- The cabinet of a laboratory machine has a handle at each upper rear corner. This part takes the handle's stud inside the corner and passes its load into the sheet.
- Datum: the handle's axis where it meets the inner face of the side panel's rear flange.
- Flange: 1.5 mm mild steel. It is flat from 13 mm inboard to 14 mm outboard of the axis, where the bend begins. The panel's top flange is 44.5 mm above.
- Handle: M8 stud, 12 mm long, with a 20 mm shoulder. It also clamps the 1.5 mm back panel, so 9 mm of stud reaches past the flange.
- Load: raising the rear of the 139 kg cabinet puts 340 N upward on each handle, 65 mm behind the back panel.
- The back comes off for service, so the handle is unscrewed now and then.
- 800 a year, left and right the same.

A lift of 340 N at 65 mm is 22 N m on the handle's foot. The shoulder tips on its edge, 10 mm from the axis, so the stud is pulled with about 2,200 N. The flange alone would offer 1.5 mm of thread, little more than one turn.

The block is 12 mm thick and tapped M8 right through, so all 9 mm of stud is held: 2,200 / (π x 8 x 9 x 0.5) = 19 MPa in the thread. It is 80 mm long, upright, because the lift tips the handle in the upright plane; the pull is then spread along the corner instead of denting the sheet round one hole. Its 25 mm width fits the flat of the flange, clear of the bend.

S235 flat bar is sawn to length, drilled and tapped. It welds readily to the mild steel panel and is painted with it. With the hole in the middle, one block fits either side.

The model, in OpenSCAD:

```openscad
// Handle block. Spreads a handle's load along the side's rear corner.
// The origin is the block's middle, 6 mm forward of the datum on the flange; Y points to the rear and Z up.

$fn = 96;

eps = 1;

HANDLE_BLOCK = [25, 12, 80];
hole_d = 8;

difference() {
    cube(HANDLE_BLOCK, center = true);
    rotate([90, 0, 0])
        cylinder(d = hole_d, h = HANDLE_BLOCK[1] + 2 * eps, center = true);
}
```
